Design one coil for a servo motor's stator. Fifteen are needed per motor, 75,000 a year.

The coil goes round a tooth 8 mm wide and 85 mm long, with 0.25 mm of insulation on each side and a 1.5 mm plate at each end. Along the tooth it has room from 36.6 to 50.1 mm from the motor's axis. The slot's middle line lies 12 degrees from the tooth's, and a lane 2.6 mm wide along it must stay free. At the ends nothing but the leads may stand more than 10 mm off the steel.

Five coils in series form a phase, which must link 0.093 Wb; one turn links 0.93 mWb. Current is 9.7 A continuously and 45 A in short peaks. Both leads leave at the rear, parallel to the shaft, to be joined 13 mm behind the steel. The coil is potted and may reach 135 °C.

The turns follow from the flux: 0.093/(5 x 0.00093) = 20. I then fill the free room with as much copper as it takes, which is round enamelled wire of 1.2 mm, 1.28 mm over the enamel. At 9.7 A that is 8.6 A/mm², so the potting must carry the heat away.

The turns lie in three layers of nine, eight and three, at a pitch of 1.3 mm. The slot is narrowest toward the axis, so the second layer stops short there and the third sits only at the outer end. This keeps the 2.6 mm lane open.

Each turn steps on by one wire along its return run. One longer crossing over the rear head leads to the third layer, and it stays within 9.7 mm of the steel. The wire starts at the inner end and finishes at the outer, so the two leads stand well apart for joining. Both tips are stripped.

The part in FreeCAD (millimetres):

```python
"""Tooth coil. Each turn steps on by one wire along its return run. z = 0 is the stack's front."""

import math
import FreeCAD as App
import Part
from FreeCAD import Vector

STACK = 85
TOOTH_W = 8
LINER_T = 0.25
CAP_T = 1.5
CAP_H = 10.2
WIRE = 1.28
WIRE_PITCH = 1.3
LAYERS = [(0, 9), (9, 1), (6, 9)]
COIL_U, COIL_V = 37.3, TOOTH_W / 2 + LINER_T + WIRE_PITCH / 2  # the first turn's middle, along and across the tooth
CROSSOVER_R = 5.5  # the bends that take the wire over the rear head to the start of the third layer
CARRIER_H = 2.7
LEAD_H = CAP_H + CARRIER_H + 0.3
COIL_START = (COIL_U, -COIL_V)


def coil_turns():
    """Each turn: where it starts along the tooth, where it ends, and its distance across."""
    place = lambda k: COIL_U + k * WIRE_PITCH
    return [(place(k), place(k + step), COIL_V + layer * WIRE_PITCH) for layer, (a, b) in enumerate(LAYERS) for step in [1 if b > a else -1] for k in range(a, b, step)]


def rear_head(end, start):
    """The wire's way over the rear head, from one turn's end (u, v) to the next one's start: its rise, its bends' radius, and the straight between them."""
    span = math.dist(end, start)
    return (0, span / 2, 0) if math.isclose(end[0], start[0]) else (-start[1] - CROSSOVER_R, CROSSOVER_R, span - 2 * CROSSOVER_R)


def rear_heads():
    return [((end_u, v), (u, -next_v)) for (_, end_u, v), (u, _, next_v) in zip(coil_turns(), coil_turns()[1:])]


def run(section, way):
    """Adds a straight run to the wire's skin and returns the section at its end."""
    skin.append(section.extrude(way))
    return section.translated(way)


def bend(section, centre, axis, angle):
    """Adds a bend to the wire's skin and returns the section at its end."""
    skin.append(section.revolve(centre, axis, angle))
    return section.rotated(centre, axis, angle)


def head_runs(section, end, start, z):
    rise, radius, straight = rear_head(end, start)
    across = (Vector(*start, 0) - Vector(*end, 0)).normalize()
    axis = Vector(0, 0, 1).cross(across)
    first = Vector(*end, z + rise) + across * radius
    if not straight:
        return bend(section, first, axis, 180)
    section = run(section, Vector(0, 0, rise))
    section = bend(section, first, axis, 90)
    section = run(section, across * straight)
    section = bend(section, Vector(*start, z + rise) - across * radius, axis, 90)
    return run(section, Vector(0, 0, -rise))


front, rear, tip = -CAP_T, STACK + CAP_T, STACK + LEAD_H

# follow the wire from the tip of one lead to the tip of the other
section = Part.Circle(Vector(*COIL_START, tip), Vector(0, 0, 1), WIRE / 2).toShape()
skin = [Part.Face(Part.Wire([section]))]
section = run(section, Vector(0, 0, rear - tip))
for (u, end_u, v), head in zip(coil_turns(), rear_heads() + [None]):
    section = run(section, Vector(0, 0, front - rear))
    section = bend(section, Vector(0, 0, front), Vector(1, 0, 0), 180)
    section = run(section, Vector(end_u - u, 0, rear - front))
    if head:
        section = head_runs(section, *head, rear)
section = run(section, Vector(0, 0, tip - rear))
skin.append(Part.Face(Part.Wire([section])))

coil = Part.Compound(skin)
coil.sewShape()

result = Part.makeSolid(coil.Shells[0])
Part.show(result)
```
